Sixteen swing bolts clamp the lid of a nitriding furnace, and each is tightened by hand with this part: 640 a year, for a maker who can pay for a simple pattern but not for a mould or press tool. It runs on an M16 thread, pitch 2 mm, and presses on a 30 mm washer, 3 mm thick, on the lid's flat rim; 150 N of hand force must give about 2 kN in the bolt, and fingers need room, because a dome 52 mm high with a 50 mm edge radius begins 62 mm from the bolt's axis. When slack, the bolt swings outward about a pivot 45 mm above the deck and lies level, with this part resting on the deck, in hall air that may hold traces of ammonia.

The rim is 90 mm across, so it touches the deck just as the bolt lies level. A hand force of 150 N gives 150 × 0.045 = 6.75 N m, and 6.75 / (0.2 × 0.016) is about 2.1 kN in the bolt.

A flat wheel would trap the fingers against the lid. I dish it, with the rim's middle 39 mm above the hub's face. Its underside is then 36 mm above the lid, and the rim clears the dome by 27 mm. The rim's rounded section, 11 × 12 mm, suits the grip.

The hub is 30 mm in diameter to match the washer, and its 28 mm of thread holds 14 turns. Three 7 mm spokes join it to the rim. Sharing the torque evenly, each takes 6,750 / 39.5 / 3 = 57 N, which on a 31 mm lever gives about 53 MPa at the hub.

Sloping spokes and a round rim would take much cutting from bar, and 640 wheels a year pay for a pattern. They are cast in 304, which needs no paint under the hand. The thread is machined, and the wheel is tumbled and polished.

The model, in FreeCAD:

```python
"""Handwheel."""

import FreeCAD as App
import Part
from FreeCAD import Vector

EYE_BOLT = 16
WHEEL_D, WHEEL_RIM, WHEEL_DISH, WHEEL_HUB_D, WHEEL_HUB_L, SPOKE_D = 90, 11, 39, 30, 28, 7
ORIGIN, UP = Vector(0, 0, 0), Vector(0, 0, 1)

SPOKE_WAYS = [60 + k * 360 / 3 for k in range(3)]
SPOKE = Vector(EYE_BOLT / 2 + 3, 0, WHEEL_HUB_L / 2 + 2), Vector((WHEEL_D - WHEEL_RIM) / 2, 0, WHEEL_DISH)

root, rim = SPOKE

hub = Part.makeCylinder(WHEEL_HUB_D / 2, WHEEL_HUB_L)
hub = hub.makeFillet(2, [e for e in hub.Edges if e.CenterOfMass.z > WHEEL_HUB_L - 0.01])

spoke = Part.makeCylinder(SPOKE_D / 2, (rim - root).Length, root, rim - root)
spokes = [spoke.rotated(ORIGIN, UP, angle) for angle in SPOKE_WAYS]

r = WHEEL_RIM / 2
inner, outer = rim.x - r, rim.x + r
low, high = rim.z - 0.5, rim.z + 0.5
profile = Part.Wire([
    Part.LineSegment(Vector(outer, 0, low), Vector(outer, 0, high)).toShape(),
    Part.Arc(Vector(outer, 0, high), Vector(rim.x, 0, high + r), Vector(inner, 0, high)).toShape(),
    Part.LineSegment(Vector(inner, 0, high), Vector(inner, 0, low)).toShape(),
    Part.Arc(Vector(inner, 0, low), Vector(rim.x, 0, low - r), Vector(outer, 0, low)).toShape(),
])
ring = Part.Face(profile).revolve(ORIGIN, UP, 360)

part = hub.multiFuse(spokes + [ring]).removeSplitter()
result = part.cut(Part.makeCylinder(EYE_BOLT / 2, WHEEL_HUB_L))
Part.show(result)
```
